At each corner of a busway body, 275 mm high, this part carries the outer cover of the joint to the next section. It bolts to the body's end flange, which spans 50 to 86 mm from the body's centre plane, with two M6 bolts 70 mm from that plane and 80 mm above and below mid-height; the joint cover lies on a face 117.5 mm from the centre plane and needs two M6 threads at the same heights, 48 mm back from the bracket's outer end face. A fitter standing on one edge of the joint puts 450 N down on it, hands meet its free corners during jointing, and 4,000 are needed each year.

Two faces at right angles, each with two bolts, call for an angle: one bend in 2.5 mm DC01, laser cut, tumbled and coated.

The end leg is 67 mm wide, so it reaches from the joint cover's face across the flat of the end flange. The side leg is 65 mm, which leaves 17 mm beyond the cover's threads. At the body's full 275 mm height the bracket also masks the ends of the cover seams.

All four holes are 6.6 mm. The two in the side leg sit over weld nuts, because 2.5 mm of sheet is too thin for a sound M6 thread. The load acts 47.5 mm outside the flange bolts, which adds 450 × 47.5 / 160 = 134 N sideways to the 225 N down on each of the pair. The free corners of the side leg are rounded to 2 mm for hands.

The part in build123d (millimetres):

```python
"""End bracket, upright along z, with z = 0 at mid-height.

x = 0 is the outer end face and y = 0 the joint cover's face; the body's centre plane is at y = -117.5.
"""

from build123d import *

SHELL = SHELL_T, SHELL_R = 2.5, 2.5  # sheet and inside bend radius
BODY_W = 235
BODY_H = 275
BRACKET_W, BRACKET_LEG = 67, 65
BRACKET_HOLE_Z, BRACKET_NUT_X = 80, 48
TIP_R = 2  # on corners that hands meet
HOLE = 6.6
COVER_BOLT_Y = 70


def both(size):
    return -size, size


def folded(sheet, *corners):
    """Section of a bent sheet, from the corners of its outside taken anticlockwise."""
    thickness, radius = sheet
    with BuildSketch() as section:
        with BuildLine():
            FilletPolyline(*corners, radius=radius + thickness)
            offset(amount=thickness, side=Side.LEFT)
        make_face()
    return section.sketch


with BuildPart() as bracket:
    with BuildSketch():
        add(folded(SHELL, (0, -BRACKET_W), (0, 0), (-BRACKET_LEG, 0)))
    extrude(amount=BODY_H / 2, both=True)
    fillet(bracket.edges().filter_by(Axis.Y).group_by(Axis.X)[0], TIP_R)
    with Locations(Plane.YZ), Locations([(COVER_BOLT_Y - BODY_W / 2, z) for z in both(BRACKET_HOLE_Z)]):
        Hole(HOLE / 2)
    with Locations(Plane.XZ), Locations([(-BRACKET_NUT_X, z) for z in both(BRACKET_HOLE_Z)]):
        Hole(HOLE / 2)  # over the M6 weld nuts for the outer joint covers

result = bracket.part
```
